At each front corner of a driverless truck a safety scanner needs a roof against knocks and feet. Take distances outward from the scanner's upright axis and heights from the floor. The scanner's case is 106 mm wide, reaches 51 mm out and has its top at 170 mm; its status lights, at 122 mm, must stay visible from the front. Behind it the bumper's 5 mm top plate has its upper face at 224 mm, and is cut away from 34.5 mm behind the axis outward, 160.5 mm wide, over a ledge at 219 mm that runs from 6 to 58 mm behind the axis, 120 mm wide. The ledge has two M6 threaded holes, 20 mm behind the axis and 45 mm to each side of it. Nothing may stand proud of that top plate. Someone may step on the outer edge with 1 kN, and the roof must come off with hand tools to change the scanner. Yearly need: 50.

I make it from one piece of 5 mm S235, laser-cut and folded once. Its flat tab, 30 x 160 mm, fills the cut-out and ends flush with the bumper's top. Two countersunk M6 screws hold it, with their heads sunk in the plate.

From there the roof slopes down at 36°. Over the front of the scanner's case it still clears the top by about 10 mm, and its edge ends near 168 mm, well above the status lights. The outline is a half circle of 80 mm radius, which covers the case and leaves no corner to catch a leg.

A 1 kN step on the edge acts about 73 mm from the ledge. Over a section of 160 x 5 mm that is about 110 MPa, less than half the yield. Tumbling takes the sharp edges off.

The model, in FreeCAD:

```python
"""Scanner guard. About the scanner's axis, with x pointing outward; z = 0 is the tab's underside, 219 mm above the floor."""

import math
import FreeCAD as App
import Part
from FreeCAD import Vector

CLEAR = {3: 3.4, 4: 4.5, 5: 5.5, 6: 6.6, 8: 9.0, 10: 11.0, 12: 13.5}
SUNK_HEAD = 2.24  # ISO 10642 head, in diameters
BUMPER_T = 5
GUARD_W, GUARD_L, GUARD_ANGLE, GUARD_ROOT = 160, 84, 36, -4
GUARD_TAB = 30
GUARD_SCREWS = ((-20, 45), (-20, -45))


def flange(shape, t, r, angle):
    """A bend along x that turns a sheet down by angle, and the flange after it. The sheet ends at y = 0 and lies on z = 0; shape starts at y = 0."""
    width = min(shape.Edges, key=lambda e: e.CenterOfMass.y).Length
    hinge, axis = Vector(0, 0, -r), Vector(-1, 0, 0)
    root = Part.Face(Part.makePolygon([
        Vector(-width / 2, 0, 0), Vector(width / 2, 0, 0),
        Vector(width / 2, 0, t), Vector(-width / 2, 0, t), Vector(-width / 2, 0, 0),
    ]))
    bend = root.revolve(hinge, axis, angle)
    return bend.fuse(shape.extrude(Vector(0, 0, t)).rotated(hinge, axis, angle))


half = GUARD_W / 2
a, b = Vector(-half, 0, 0), Vector(half, 0, 0)
c, d = Vector(half, GUARD_L - half, 0), Vector(-half, GUARD_L - half, 0)
roof = Part.Face(Part.Wire([
    Part.LineSegment(a, b).toShape(),
    Part.LineSegment(b, c).toShape(),
    Part.Arc(c, Vector(0, GUARD_L, 0), d).toShape(),
    Part.LineSegment(d, a).toShape(),
]))

guard = Part.makeBox(GUARD_TAB, GUARD_W, BUMPER_T, Vector(GUARD_ROOT - GUARD_TAB, -GUARD_W / 2, 0))
hood = flange(roof, BUMPER_T, BUMPER_T + 1, GUARD_ANGLE)
hood = hood.rotated(Vector(0, 0, 0), Vector(0, 0, 1), -90).translated(Vector(GUARD_ROOT, 0, 0))
guard = guard.fuse(hood).removeSplitter()

hole_r, head_r = CLEAR[6] / 2, 6 * SUNK_HEAD / 2
sink = (head_r - hole_r) / math.tan(math.radians(90 / 2))
for x, y in GUARD_SCREWS:
    guard = guard.cut(Part.makeCylinder(hole_r, BUMPER_T, Vector(x, y, 0)))
    guard = guard.cut(Part.makeCone(hole_r, head_r, sink, Vector(x, y, BUMPER_T - sink)))

result = guard
Part.show(result)
```
